Top half of the body of a palm-sized walking toy. It closes over the drive and carries the circuit board and the cover. Datum: floor under the crank axis; x to the tail, y right, z up; mm.

- Seam at z 17.5. Dowels 1.2 thick at (-19.4, 0) and (13.6, ±10.85). Catch edge in the tail wall at x 17.8, z 15.8.
- Hold down a 1.5 shaft at x 0 and 1.0 axles at x 5.4 and 10.8, all at z 15.7, in slots open at z 17.
- Cap the two crank journals, 3.2 across, at x 0, z 15.7, y ±10 to ±11.4. Clear the clutch on the same axis, 4.6 across, y -10 to -2.7.
- Clamp a motor, 6 across, axis at x 9.1, z 19.6, y -8.3 to 1.7. Clear its pinion, 3.5 across, y 2.9 to 4.1.
- Clear the gear wheels on the shaft and axles, 8.7 across: y 7.45 to 8.65 at x 0, 2.95 to 7.15 at x 5.4, 4.45 to 5.65 at x 10.8.
- Clear two cells, 11.6 across, 10.8 long together, axis at x -8.3, z 17.
- Let through two cell contacts, 3 wide, at (-8.3, ±6.1), and two 0.4 motor leads at (9.1, -9.7).
- Clear two feelers, 2.6 across, that run forward from (-17.9, ±3.9), z 21.9, and dip 9°.
- Board underside at z 24; 1.7 screw at (3.3, 0).
- Cover pegs, 1.3 thick, enter at z 21.7: (-19.4, 0), (-15, ±6.2), (-1, ±11.05), (13.6, ±10.85).
- Switch slider 4 wide at x 15.8, sliding 2.8 along y.
- 300,000 a year; no side slides, no glue.

Everything here is held from above, so the piece is one ABS moulding that opens along z, with mostly 1.1 mm walls.

The nose, ahead of the cells, is cored from the seam. Left solid, it would be 2.2 mm thick at the sides, with a middle ridge 3.7 mm wide and 4.2 mm high, and would sink and cool slowly. The core leaves 1.1 mm walls, and as much round the hole for the front peg and dowel. The tip ahead of that hole overhangs the seam, so it can't be cored from there and stays up to 2.8 mm thick. The posts of the pegs at (-15, ±6.2) stay solid for 1.7 mm below their holes, since a dowel-sized hole there would come within 0.3 mm of the cells' room. These spots may still sink a little.

Tongues reach down into the bearing slots and stop on top of each shaft. Two crush ribs overlap the motor by 0.1 mm and take up its tolerance. The cells and motor stand higher than the deck, so humps cover them. The cell hump rises to z 24 and carries the front of the board, while the slider's rails carry its rear. Two notches in the front rail give the switch its end positions.

The cover's peg holes are six-sided, 1.2 mm across flats: a 1.3 mm peg crushes against six lines and needs less force than in a round hole that tight.

The rear latch has a 0.5 mm barb. A window through the deck lets the mould form the barb's top without a slide. Closing bends the latch 0.4 mm: 1.5 × 1.15 × 0.4 / 4.9² = 2.9% strain. That is high for ABS, so it is for assembly and rare service.

The part in build123d (millimetres):

```python
"""Upper body."""

from functools import cache
from math import cos, radians, sin, tan
from build123d import *

AXLE_Z = 15.7  # height of the leg axles, the crank and the gear axles
PLAY, MOULDED_PLAY = 0.1, 0.15  # between faces and on steel pins; on the diameter where plastic runs in plastic
GEAR_PLAY = 0.05  # on the diameter, where it opens a mesh
SHELL_PEG_D = 1.3
SOCKET_AF = 1.2
SOCKET_DEPTH = 2.5
SIDE_FLAPS = [(-15, 6.2, 117, 3.4, 15.2), (-1, 11.05, 90, 2.8, 19.2), (13.6, 10.85, 90, 2.6, 15.2)]
NOSE_FLAP = (-19.4, 0, 180, 2.2)
WALL, DRAFT, RIB_DRAFT = 1.1, 1, 0.6
BELLY_Z, SEAM_Z, DECK_Z = 9.2, 17.5, 21.7
SIDE_Y, TAIL_X = 11.3, 19
PLAN = [(-20.5, 2.4), (-17.3, 5.5), (-13.5, 8.2), (-9.8, 10.3), (-6, SIDE_Y), (12, SIDE_Y), (15.5, 9.6), (TAIL_X, 6.5)]
KEEL_X, KEEL_SWEEP, BOW_SLOPE = -10.1, 8.5, 34
BILGE_Y, BILGE_SLOPE = 6.8, 38
STERN_X, STERN_SLOPE = 11.9, 42
PROW = [(-22.9, DECK_Z), (-20.4, 16.3), (-17.8, 16.3), (-17.8, DECK_Z)]
PROW_W = 3.7
TROUGH_X, TROUGH_Z = -15, 19.7  # the deck steps down under the feelers
SOCKET_W, SOCKET_T = 3.5, 3
UPRIGHTS = [((-7.75, 10.25), 15, 4), ((4.5, 10.75), 0, 4)]  # middle, direction, length: they guide the board
UPRIGHT_Z = 28.4
LATCH_W, LATCH_T, BARB, CATCH_Z = 2.6, 1.15, 0.5, 15.8
LATCH_X = TAIL_X - WALL - 2 * PLAY
SCREW_X = 3.3
SCREW_CLEAR = 1.9
BOSS_D = 3.6
CELL_X, CELL_Z = -8.3, 17
BAY_R, BAY_Y, BAY_WALL_Y = 5.95, 5.6, 6.85  # the walls stop the cells before they overbend a contact
CONTACT_Y = 6.1  # the leaf's back at the board
POCKET_W = 3.6
POCKET_Y = 7.45
MODULE, PINION_TEETH, WHEEL_TEETH = 0.3, 9, 27
SHIFT = 0.3
WHEEL_ADDENDUM = 1.25
CENTRES = MODULE * (PINION_TEETH + WHEEL_TEETH) / 2
WHEEL_T, GEAR_STEP, FIRST_GEAR_Y = 1.2, 1.5, 2.95
OUTPUT_Y = FIRST_GEAR_Y + 3 * GEAR_STEP
GEAR_AXLE_D, GEAR_AXLE_L, GEAR_AXLE_Y = 1, 8, 2  # ISO 2338
BULKHEAD_Y, BULKHEAD_T = 1.35, 1.5
FORK_Z = 17  # the bearing ribs rise this high, and their slots guide each shaft down to its seat
MOTOR_D = 6
MOTOR_L = 10
MOTOR_SHAFT_L = 2.4
MOTOR_Y = 1.7
MOTOR_ANGLE = 3.5 * 360 / WHEEL_TEETH
MOTOR_X, MOTOR_Z = CENTRES * (1 + cos(radians(MOTOR_ANGLE))), AXLE_Z + CENTRES * sin(radians(MOTOR_ANGLE))
MOTOR_SLOT_W = 2.4
CRADLE_Y = (-6.5, -1)
CRUSH = 0.1
LEAD_WINDOW = 3.6
SHAFT_D = 1.5
HUB_END_Y = 10
JOURNAL_D, WEB_Y = 3.2, 11.4
HOUSING_D = 4.6
BOARD_Z = 24
SWITCH_X = 15.8
SWITCH_TRAVEL = 2.8
RAIL_Y = 6.4
SLIDER_W = 4
STEM_W = 3
DETENT_Y = 8.2
NUB_H = 0.55
NUB_TIP = 0.2
NUB_FLANK = 40
ON_BASE = (Align.CENTER, Align.CENTER, Align.MIN)


def both_sides(half):
    """A closed outline from its right half."""
    return [*half, *[(x, -y) for x, y in reversed(half) if y]]


def level(z):
    return Plane.XY.offset(z)


def across(y):
    """A sketch plane at y whose own x and y are the beetle's x and z; it extrudes toward -y."""
    return Plane.XZ.offset(-y)


def rib(x0, x1, y0, y1, root, tip, draft=RIB_DRAFT):
    """A drafted block with these sizes at the height of its root."""
    with BuildPart() as block:
        with BuildSketch(level(root)):
            with Locations(((x0 + x1) / 2, (y0 + y1) / 2)):
                Rectangle(abs(x1 - x0), abs(y1 - y0))
        extrude(amount=tip - root, taper=draft)
    return block.part


def rod(x, z, d, y0, y1):
    """A cylinder across the body."""
    with BuildPart() as cylinder:
        with BuildSketch(across(max(y0, y1))):
            with Locations((x, z)):
                Circle(d / 2)
        extrude(amount=abs(y1 - y0))
    return cylinder.part


def flap_places():
    """Each side flap's place (its x points outward), width and socket end."""
    return [(Location((x, s * y), s * way), width, end) for x, y, way, width, end in SIDE_FLAPS for s in (1, -1)]


def hull_facets():
    """Bow, bilge and stern planes, their normals pointing into the body."""
    bow, bilge, stern, sweep = (radians(a) for a in (BOW_SLOPE, BILGE_SLOPE, STERN_SLOPE, KEEL_SWEEP))
    return [*[Plane((KEEL_X, 0, BELLY_Z), z_dir=(sin(bow), s * sin(bow) * tan(sweep), cos(bow))) for s in (1, -1)],
            *[Plane((0, -s * BILGE_Y, BELLY_Z), z_dir=(0, s * sin(bilge), cos(bilge))) for s in (1, -1)],
            Plane((STERN_X, 0, BELLY_Z), z_dir=(-sin(stern), 0, cos(stern)))]


def body_plan(z, inset):
    with BuildSketch(level(z)) as plan:
        Polygon(*both_sides(PLAN), align=None)
        if inset:
            offset(amount=-inset, kind=Kind.INTERSECTION)
    return plan.sketch


@cache
def hull(inset=0):
    """The boat-shaped body up to its deck, or the room so far inside its skin."""
    with BuildPart() as boat:
        extrude(body_plan(DECK_Z, inset), amount=BELLY_Z + inset - DECK_Z, taper=DRAFT)
        for facet in hull_facets():
            split(bisect_by=facet.offset(inset))
    return boat.part


def gear_well(grow):
    """The room round the output gear, which swells the right bilge."""
    tip = MODULE * (WHEEL_TEETH / 2 - SHIFT + WHEEL_ADDENDUM)
    return rod(0, AXLE_Z, 2 * (tip + 0.2 + grow), OUTPUT_Y - PLAY - grow, OUTPUT_Y + WHEEL_T + 0.25 + grow)


def sockets():
    with BuildPart() as posts:
        for place, _, end in flap_places():
            with BuildSketch(level(TROUGH_Z)) as section:
                with Locations(place):
                    RectangleRounded(SOCKET_T, SOCKET_W, 0.5)
            extrude(amount=DECK_Z - TROUGH_Z)
            extrude(section.sketch, amount=end - TROUGH_Z, taper=DRAFT)
    return posts.part


def peg_holes():
    with BuildPart() as holes:
        with BuildSketch(level(DECK_Z)):
            with Locations(NOSE_FLAP[:2], *[place for place, _, _ in flap_places()]):
                RegularPolygon(SOCKET_AF / 2, 6, major_radius=False)
        extrude(amount=-SOCKET_DEPTH)
    return holes.part


def dowel_places():
    """The halves are located under the nose socket and the rear sockets."""
    x, y = SIDE_FLAPS[-1][:2]
    return [(*at, SEAM_Z) for at in (NOSE_FLAP[:2], (x, y), (x, -y))]


@cache
def casing():
    """The outside of both halves as one solid."""
    with BuildPart() as outside:
        add(hull())
        for s in (1, -1):
            add(rib(-25, TROUGH_X, s * PROW_W / 2, s * SIDE_Y, TROUGH_Z, DECK_Z, 0), mode=Mode.SUBTRACT)
        with BuildPart() as prow:
            with BuildSketch(across(0)):
                Polygon(*PROW, align=None)
            extrude(amount=PROW_W / 2, both=True)
            add(rib(-25, TROUGH_X, -PROW_W / 2, PROW_W / 2, DECK_Z, BELLY_Z, DRAFT), mode=Mode.INTERSECT)
        add(sockets())
        add(gear_well(WALL))
    return outside.part


def bearing_ribs():
    """The ribs in which both halves close on the shafts, as x0, x1, y0, y1."""
    third, second = OUTPUT_Y + GEAR_STEP, OUTPUT_Y
    return [(CELL_X + BAY_R + 0.5, 2 * CENTRES + 1.8, BULKHEAD_Y, BULKHEAD_Y + BULKHEAD_T),
            (CENTRES - 1.5, CENTRES + 1.5, third, SIDE_Y - WALL / 2),
            (2 * CENTRES - 1.6, 2 * CENTRES + 1.6, second, second + 1.2)]


def bearing_seats():
    """Where the right shaft and the gear axles lie in those ribs, as x, diameter, y0, y1."""
    bulkhead, third, second = (sizes[2:] for sizes in bearing_ribs())
    near, far = GEAR_AXLE_Y - 0.05, GEAR_AXLE_Y + GEAR_AXLE_L + 0.05
    return [(0, SHAFT_D + GEAR_PLAY, *bulkhead), (CENTRES, GEAR_AXLE_D, near, bulkhead[1]), (CENTRES, GEAR_AXLE_D, third[0], far),
            (2 * CENTRES, GEAR_AXLE_D, near, bulkhead[1]), (2 * CENTRES, GEAR_AXLE_D, *second)]


def journal_bores():
    return [rod(0, AXLE_Z, JOURNAL_D + MOULDED_PLAY, s * (HUB_END_Y - 0.5), s * WEB_Y) for s in (1, -1)]


def motor_bed():
    return rod(MOTOR_X, MOTOR_Z, MOTOR_D, MOTOR_Y - MOTOR_L - 0.05, MOTOR_Y + 0.05)


def cell_room():
    """The upper half of the cell bay."""
    with BuildPart() as room:
        add(rod(CELL_X, CELL_Z, 2 * BAY_R, -BAY_Y - 1, BAY_Y + 1))
        add(rib(CELL_X - 8, CELL_X + 8, -BAY_Y - 0.07, BAY_Y + 0.07, CELL_Z, BOARD_Z), mode=Mode.INTERSECT)
    return room.part


def pinion_room():
    return rod(MOTOR_X, MOTOR_Z, MOTOR_D, BULKHEAD_Y + BULKHEAD_T, MOTOR_Y + MOTOR_SHAFT_L + 0.3)


def latch_window():
    """The room over the barb, which is open through the deck."""
    return rib(LATCH_X, TAIL_X + 1, -LATCH_W / 2 - PLAY, LATCH_W / 2 + PLAY, CATCH_Z - PLAY, DECK_Z, 0)


def nub_outline():
    """The detent's nub on the slider's front face, and its notch."""
    face, foot = -SLIDER_W / 2, NUB_TIP / 2 + NUB_H / tan(radians(NUB_FLANK))
    return [(face, DETENT_Y + foot), (face - NUB_H, DETENT_Y + NUB_TIP / 2), (face - NUB_H, DETENT_Y - NUB_TIP / 2), (face, DETENT_Y - foot)]


@cache
def make_upper_body():
    ceiling = DECK_Z - WALL
    bay_front, bay_rear = CELL_X - BAY_R, CELL_X + BAY_R
    with BuildPart() as humps:
        add(rod(CELL_X, CELL_Z, 2 * (BOARD_Z - CELL_Z), -BAY_Y - WALL, BAY_Y + WALL))
        add(rod(MOTOR_X, MOTOR_Z, MOTOR_D + 2 * WALL, MOTOR_Y - MOTOR_L - 0.05 - WALL, MOTOR_Y + MOTOR_SHAFT_L + 0.3 + WALL))
        split(bisect_by=level(DECK_Z))
    with BuildPart() as room:
        extrude(body_plan(SEAM_Z, WALL + 0.08), amount=ceiling - SEAM_Z, taper=DRAFT)
        split(bisect_by=Plane.YZ.offset(bay_front + 1))
        add(sockets(), mode=Mode.SUBTRACT)
        add(rib(bay_front, bay_rear + WALL, -BAY_WALL_Y, BAY_WALL_Y, DECK_Z, SEAM_Z), mode=Mode.SUBTRACT)
    # the nose is cored under its low deck and its ridge, round a boss for the front peg and dowel
    with BuildPart() as nose:
        extrude(body_plan(SEAM_Z, WALL + 0.08), amount=TROUGH_Z - WALL - SEAM_Z, taper=DRAFT)
        add(rib(NOSE_FLAP[0] + 0.4, bay_front - WALL, -SIDE_Y, SIDE_Y, SEAM_Z, DECK_Z), mode=Mode.INTERSECT)
        add(rib(NOSE_FLAP[0], bay_front - WALL, WALL - PROW_W / 2, PROW_W / 2 - WALL, SEAM_Z, ceiling))
        add(sockets(), mode=Mode.SUBTRACT)
        boss = SHELL_PEG_D / 2 + WALL
        with Locations((*NOSE_FLAP[:2], SEAM_Z)):
            Cone(boss, boss + 0.05, DECK_Z - SEAM_Z, align=ON_BASE, mode=Mode.SUBTRACT)
    with BuildPart() as body:
        add(casing())
        split(bisect_by=level(SEAM_Z))
        add(humps.part)
        add(room.part, mode=Mode.SUBTRACT)
        add(nose.part, mode=Mode.SUBTRACT)
        # bearing caps, whose tongues hold the shafts down in their slots; the first is relieved round the screw boss
        for x0, x1, y0, y1 in bearing_ribs():
            add(rib(max(x0, bay_rear + 0.6), x1, y0, y1, ceiling + 0.2, FORK_Z + PLAY))
        for x, d, y0, y1 in bearing_seats():
            add(rib(x - (d - PLAY) / 2, x + (d - PLAY) / 2, y0 + PLAY / 2, y1 - PLAY / 2, FORK_Z + PLAY, AXLE_Z + d / 2))
        with Locations((SCREW_X, 0, FORK_Z)):
            Cone(BOSS_D / 2 + PLAY, BOSS_D / 2 + PLAY / 2, ceiling - FORK_Z, align=ON_BASE, mode=Mode.SUBTRACT)
        add(rib(CENTRES - 2, CENTRES + 2, HUB_END_Y + 0.05, SIDE_Y, SEAM_Z, AXLE_Z, 0), mode=Mode.SUBTRACT)
        for s in (1, -1):
            cap = JOURNAL_D / 2 + WALL - 0.05
            add(rib(-cap, cap, s * (SIDE_Y - WALL - 0.08), s * (SIDE_Y - 0.08), SEAM_Z, AXLE_Z))
        add(journal_bores(), mode=Mode.SUBTRACT)
        # rooms of the cells, the clutch, the motor and its pinion
        add(cell_room(), mode=Mode.SUBTRACT)
        add(rod(0, AXLE_Z, HOUSING_D + 0.5, -HUB_END_Y, 0), mode=Mode.SUBTRACT)
        add(motor_bed(), mode=Mode.SUBTRACT)
        add(rib(MOTOR_X - MOTOR_D / 2 - 0.05, MOTOR_X + MOTOR_D / 2 + 0.05, 0, MOTOR_Y + 0.05, AXLE_Z, MOTOR_Z + 0.5), mode=Mode.SUBTRACT)
        slot = MOTOR_SLOT_W / 2
        add(rib(MOTOR_X - slot, MOTOR_X + slot, 0, FIRST_GEAR_Y + 1, AXLE_Z, MOTOR_Z + slot), mode=Mode.SUBTRACT)
        add(pinion_room(), mode=Mode.SUBTRACT)
        # crush ribs, which hold the motor down in its cradles
        motor_top = MOTOR_Z + MOTOR_D / 2
        for y in CRADLE_Y:
            add(rib(MOTOR_X - 0.3, MOTOR_X + 0.3, y - 0.6, y + 0.6, motor_top + 0.2, motor_top - CRUSH, 20))
        # uprights beside the board, and the slider's rails, which carry the board's rear
        with BuildSketch(level(DECK_Z)):
            for (x, y), way, length in UPRIGHTS:
                with Locations(*[Location((x, s * y), s * way) for s in (1, -1)]):
                    Rectangle(length, WALL + 0.05)
        extrude(amount=UPRIGHT_Z - DECK_Z, taper=RIB_DRAFT)
        rail = SLIDER_W / 2 + PLAY
        add(rib(SWITCH_X - rail - WALL, SWITCH_X - rail, -RAIL_Y, DETENT_Y + 1.4, DECK_Z, BOARD_Z))
        with BuildSketch(level(DECK_Z)):
            with Locations((SWITCH_X, 0), (SWITCH_X, -SWITCH_TRAVEL)):
                Polygon(*nub_outline(), align=None)
        extrude(amount=BOARD_Z - DECK_Z, mode=Mode.SUBTRACT)
        for y0, y1 in ((-RAIL_Y, -STEM_W / 2 - SWITCH_TRAVEL), (STEM_W / 2, RAIL_Y)):
            add(rib(SWITCH_X + rail, SWITCH_X + rail + WALL, y0, y1, DECK_Z, BOARD_Z, 0))
        # rear latch; a fingernail reaches it through the gap in the tail wall
        add(rib(LATCH_X - 0.5, TAIL_X, -LATCH_W / 2 - WALL, LATCH_W / 2 + WALL, SEAM_Z, ceiling, 0), mode=Mode.SUBTRACT)
        add(latch_window(), mode=Mode.SUBTRACT)
        with BuildPart() as latch:
            with BuildSketch(across(0)):
                top, end, back = CATCH_Z - PLAY, CATCH_Z - 1.2, LATCH_X - LATCH_T
                Polygon((LATCH_X, ceiling), (LATCH_X, top), (LATCH_X + BARB, top), (LATCH_X + BARB, top - 0.2), (LATCH_X - 0.1, end),
                        (back + 0.06, end), (back, ceiling), align=None)
            extrude(amount=LATCH_W / 2, both=True)
            add(rib(LATCH_X - 2, TAIL_X, -LATCH_W / 2, LATCH_W / 2, ceiling, BELLY_Z), mode=Mode.INTERSECT)
        # holes: shell pegs, dowels, screw, motor leads, cell contacts
        add(peg_holes(), mode=Mode.SUBTRACT)
        with Locations(*dowel_places()):
            Cylinder(SHELL_PEG_D / 2, DECK_Z - SOCKET_DEPTH - SEAM_Z, align=ON_BASE, mode=Mode.SUBTRACT)
        with BuildSketch(level(DECK_Z)):
            with Locations((SCREW_X, 0)):
                Circle(SCREW_CLEAR / 2)
        extrude(amount=-WALL, mode=Mode.SUBTRACT)
        add(rib(MOTOR_X - LEAD_WINDOW / 2, MOTOR_X + LEAD_WINDOW / 2, MOTOR_Y - MOTOR_L - 0.05, -HUB_END_Y, ceiling, BOARD_Z, 0), mode=Mode.SUBTRACT)
        for s in (1, -1):
            add(rib(CELL_X - POCKET_W / 2, CELL_X + POCKET_W / 2, s * (CONTACT_Y - 1.6), s * POCKET_Y, SEAM_Z, BOARD_Z, 0), mode=Mode.SUBTRACT)
    return body.part


result = make_upper_body()
```
